Design the outside skin of an arched charcoal pizza oven. It covers a hot inner roof, and a hand may brush against it.

- Datum: the floor's deck and the body's front face.
- The inner roof is an arc of 228 mm radius about an axis 99 mm below the deck. Leave at least 20 mm of air over it.
- The floor's side flanges are 452.4 mm apart outside and reach from the deck to 15 mm below it. The skin is welded to them.
- End frames, made to fit inside the skin, have their outer faces 590 mm apart. Door and fuel drawer stop against those faces, so the skin must not reach them.
- A flue tube of 63.5 mm diameter already stands upright, 86 mm behind the front face, when the skin is lowered on. A separate cover closes the joint.
- Outdoors, in rain. Yearly number: 50,000.

A single sheet, bent and rolled, gives roof and sides without a seam that could leak. I choose 0.8 mm DC01 with stove paint.

The crown shares the inner roof's axis and has a 252 mm radius outside, so the air gap over it is 252 - 0.8 - 228 = 23.2 mm; at deck height it narrows to about 21 mm. The sides stand 454 mm apart outside, which puts their inner faces on the floor's flanges. R25 shoulders join crown and sides, and below them 19.6 mm of each skirt is straight. That covers the 15 mm flange, so the spot welds lie on flat metal.

The air gap does not make the skin safe to touch. Over a bare stainless inner roof at 400 °C, about 3 kW/m² crosses the gap, mostly as radiation, and the skin sheds that only at some 180 °C; painted steel burns a hand at a touch from about 70 °C. Each side therefore carries a hot-surface sign, ISO 7010 W017, 50 mm high and printed in heat-proof paint over the stove paint. It sits on the crown just above the shoulder, as the straight skirt, at 19.6 mm, has no room for it. The sign warns but doesn't cool: a bare hand that brushes the skin still burns, so the manual must call for gloves and keep children away.

The skin is 588 mm long and stops 1 mm short of each end face. Door and drawer then meet the frames and never the skin's cut edge.

The flue hole is 66 mm, 1.25 mm clear of the tube all round, so that the skin can be lowered over it. The hole is blanked in the flat sheet before rolling.

The model, in CadQuery:

```python
"""Outer arch.

The origin is on the arch's axis, 99 mm below the deck, at the skin's front edge, 1 mm behind
the body's front face; y runs to the rear and z up. AXIS_Z and SKIRT_Z are heights above the
ground, where the deck is at 231; FLUE_Y counts from the body's front face.
"""

import math

import cadquery as cq

SKIN = 0.8
AXIS_Z, ARCH_R, ARCH_W, SHOULDER_R, SKIRT_Z = 132, 252, 454, 25, 216
BODY_L, SETBACK = 590, 1
ARCH_L = BODY_L - 2 * SETBACK
FLUE_Y = 86
ROOF_HOLE = 66


def arch(radius, width, bottom, inset=0):
    """An arch about the shell's axis, on upright sides that end at the height bottom."""
    r = radius - inset
    side = width / 2 - inset
    shoulder = SHOULDER_R - inset
    # centre of the shoulder arc, and where that arc meets the roof
    cx = side - shoulder
    cy = math.sqrt((r - shoulder) ** 2 - cx**2)
    x, y = cx * r / (r - shoulder), cy * r / (r - shoulder)
    return (
        cq.Workplane("XZ")
        .moveTo(-side, bottom - AXIS_Z)
        .lineTo(-side, cy)
        .tangentArcPoint((-x, y), relative=False)
        .threePointArc((0, r), (x, y))
        .tangentArcPoint((side, cy), relative=False)
        .lineTo(side, bottom - AXIS_Z)
        .close()
    )


shell = (
    arch(ARCH_R, ARCH_W, SKIRT_Z)
    .extrude(-ARCH_L)
    .cut(arch(ARCH_R, ARCH_W, SKIRT_Z, SKIN).extrude(-ARCH_L))
)
flue = (
    cq.Workplane("XY", origin=(0, FLUE_Y - SETBACK, 0))
    .circle(ROOF_HOLE / 2)
    .extrude(2 * ARCH_R)
)

# Finish: stove paint, then a hot-surface sign, 50 mm high, printed above each shoulder
result = shell.cut(flue)
```
